This is an outer finger of an excavator grapple's jaw. The datum is the jaw's pivot, with the jaw shut; "down" is away from the excavator's arm and "out" is toward the opposite jaw. At the pivot the finger takes a boss with a 52 mm spigot. Two cross bars of 40 mm diameter tie it to its neighbours, at 88 down and 65 out, and at 136 down and 145 out. The tip must lie near 235 down and 468 out. Nothing may reach more than 300 mm down, and from 250 to 450 mm out the finger must leave at least 60 mm free below the frame, whose belly is 109 mm down. One tip may meet 43 kN, square to its line from the pivot. It digs in rubble and scrap. 400 a year.

One tip can meet 43 kN, and the same edge must survive rubble, so strength and hardness both point to wear steel. A 15 mm plate of 450 HB is cut by laser, with holes of 52.4 and 40.4 mm for the parts welded in.

The outline is a hook made of arcs. Its back has radii of 467 and 232 mm and bottoms out at 268 mm down. The hollow side has radii of 358 and 268 mm, and leaves about 65 mm below the frame at 250 mm out.

The finger tapers toward a tip of 12 mm radius. Beyond the cross bars its weakest section is about 315 mm out, where it is 50 mm deep: 43 kN x 138 mm / 6,250 mm³ = 950 MPa. This steel yields near 1,200 MPa; structural steel would bend. The bars' welds lie nearer the pivot and do not soften this section. The outer bar's hole leaves only about 13.5 mm of plate on the hollow side, so that spot needs an overload test.

The model, in OpenSCAD:

```openscad
// Outer finger, lying flat. The jaw's pivot is the origin; the brief's "down" is -x and its "out" is -y.

$fn = 360;

WELD_PLAY = 0.4;  // a cut hole is so much wider than what is welded into it
PLATE = 15;  // thickness of the finger
FAR_TIP = [-235, -468, 12];
FAR_BACK = [[203, -372, 467], [-36, -372, 232]];
FAR_HOLLOW = [[40, -412, -268], [139, -424, -358]];
FAR_BARS = [[-88, -65], [-136, -145]];
BAR_D = 40;
PIVOT_EYE_R = 52;
BOSS_SPIGOT = 52;

function polar(radius, angle, about = [0, 0]) =
    [about[0] + radius * cos(angle), about[1] + radius * sin(angle)];

// Direction from point a to point b, in degrees.
function bearing(a, b) = atan2(b[1] - a[1], b[0] - a[0]);

// Outward direction of the tangent that runs anticlockwise from one circle [x, y, radius] to the next, in degrees.
function flank(a, b) =
    bearing(a, b) - acos((a[2] - b[2]) / norm([b[0] - a[0], b[1] - a[1]]));

// An angle brought into 0 to 360 degrees.
function positive(angle) = (angle % 360 + 360) % 360;

// Points of the arc round circle b, between its tangents from a and to c.
function round_points(a, b, c) =
    let (
        first = flank(a, b),
        last = flank(b, c),
        sweep = b[2] > 0 ? positive(last - first) : -positive(first - last),
        steps = max(1, ceil(abs(sweep) * $fn / 360))
    )
    [for (k = [0 : steps]) polar(b[2], first + sweep * k / steps, b)];

// A plate's outline, anticlockwise round circles [x, y, radius] joined by their tangents. A negative radius is hollow.
module outline(rounds) {
    n = len(rounds);
    polygon([
        for (i = [0 : n - 1])
            each round_points(rounds[(i + n - 1) % n], rounds[i], rounds[(i + 1) % n])
    ]);
}

// Circles [x, y, diameter] in one sketch.
module discs(holes) {
    for (h = holes)
        translate([h[0], h[1]])
            circle(d = h[2]);
}

function bar_holes(bars) = [for (bar = bars) [bar[0], bar[1], BAR_D + WELD_PLAY]];

module tine() {
    linear_extrude(height = PLATE)
        difference() {
            outline(concat([[0, 0, PIVOT_EYE_R]], FAR_BACK, [FAR_TIP], FAR_HOLLOW));
            discs(concat([[0, 0, BOSS_SPIGOT + WELD_PLAY]], bar_holes(FAR_BARS)));
        }
}

tine();
```
